Everything inside a robot's computer box should lift out as one tray. Please design the tray that carries it.

Datum: the box's centre. The opening at the top is 264 mm (x) by 364 mm (y). Four M6 screws at (-60, ±157) and (108, ±157) hold the tray on spacers 8 mm above the floor. A cable gland, 35 mm across corners, stands up through it at (50, -58). Cooling air enters through the floor at (45, -125) and leaves at (-12, 122), each opening 86 mm across.

To carry, with M4 fixing holes: computer, foot 110 × 166 (70 × 154); network switch, 64 × 116 (104 apart); three converters, 46 × 76 (64); inertial unit, 40 × 66 (54); terminal strip, 22 × 86 (74). Together they weigh 1.5 kg. Screws can be turned from above only. One a year.

The tray is a flat 2 mm sheet of 5052-H32, laser-cut to 250 × 344 mm. That passes the opening with 7 mm to spare at each side and 10 mm at each end.

Nobody can hold a nut underneath, so the sixteen module holes are 5.4 mm for pressed-in M4 nuts. These stand 2 mm below the sheet, and the 8 mm gap leaves room for them and the screw tips.

The computer takes the rear corner at (-62, -60), beside the air inlet, and the switch sits behind the outlet. The converters, terminal strip and inertial unit fill the front. Over both air openings the sheet has diagonal slots, 6 mm wide at 12 mm pitch, so air passes while the sheet stays stiff and catches dropped screws. A 40 mm hole clears the gland by 2.5 mm all round. With 1.5 kg on four supports, stress does not decide the thickness.

The part in FreeCAD (millimetres):

```python
"""Mounting plate."""

import math
import FreeCAD as App
import Part
from FreeCAD import Vector

M6_HOLE = 6.6
GRILLE_SLOT = 6
GRILLE_STEP = 12
GRILLE_FIELD = 72
SHEET_T = 2
CLINCH_HOLE = 5.4
BOX_SCREWS = [(x, s * 157) for x in (-60, 108) for s in (-1, 1)]
BOX_FEED = (50, -58)
FEED_ROOM = 40
AIR_IN, AIR_OUT = (45, -125), (-12, 122)  # centres of the air openings in the box's floor
MOUNT_L = 250
MOUNT_W = 344
BOX_MODULES = {  # place on the mounting plate, and fixing holes
    "Computer": ((-62, -60), [(x, y) for x in (-35, 35) for y in (-77, 77)]),
    "Network switch": ((-85, 88), [(0, -52), (0, 52)]),
    "Inertial unit": ((98, -108), [(0, -27), (0, 27)]),
    "Terminal strip": ((40, 5), [(0, -37), (0, 37)]),
    "Converter 19 V": ((98, 5), [(0, -32), (0, 32)]),
    "Converter 12 V": ((98, 105), [(0, -32), (0, 32)]),
    "Converter 5 V": ((40, 105), [(0, -32), (0, 32)])}


def holes(points, diameter):
    """Cutters for round holes."""
    return [Part.makeCylinder(diameter / 2, SHEET_T, Vector(x, y, 0)) for x, y in points]


def slot(length, width):
    """Cutter for a slot along x, centred on the origin; length is overall."""
    r = width / 2
    h = length / 2 - r
    wire = Part.Wire([
        Part.LineSegment(Vector(-h, -r, 0), Vector(h, -r, 0)).toShape(),
        Part.Arc(Vector(h, -r, 0), Vector(h + r, 0, 0), Vector(h, r, 0)).toShape(),
        Part.LineSegment(Vector(h, r, 0), Vector(-h, r, 0)).toShape(),
        Part.Arc(Vector(-h, r, 0), Vector(-h - r, 0, 0), Vector(-h, -r, 0)).toShape()])
    return Part.Face(wire).extrude(Vector(0, 0, SHEET_T))


def air_slots(x=0, y=0):
    """Cutters for a field of diagonal slots."""
    cutters = []
    for k in range(-3, 4):
        away = k * GRILLE_STEP / math.sqrt(2)
        cutter = slot(GRILLE_FIELD * math.sqrt(2) - 2 * GRILLE_STEP * max(abs(k), 0.3), GRILLE_SLOT)
        cutter.Placement = App.Placement(Vector(x + away, y + away, 0), App.Rotation(Vector(0, 0, 1), -45))
        cutters.append(cutter)
    return cutters


def module_holes(modules):
    return [(x + u, y + v) for (x, y), fixings in modules.values() for u, v in fixings]


plate = Part.makeBox(MOUNT_L, MOUNT_W, SHEET_T, Vector(-MOUNT_L / 2, -MOUNT_W / 2, 0))
plate = plate.makeFillet(6, [e for e in plate.Edges if e.BoundBox.ZLength > SHEET_T / 2])
plate = plate.cut(
    holes(BOX_SCREWS, M6_HOLE)
    + holes(module_holes(BOX_MODULES), CLINCH_HOLE)
    + holes([BOX_FEED], FEED_ROOM)
    + air_slots(*AIR_IN)
    + air_slots(*AIR_OUT))

result = plate
Part.show(result)
```
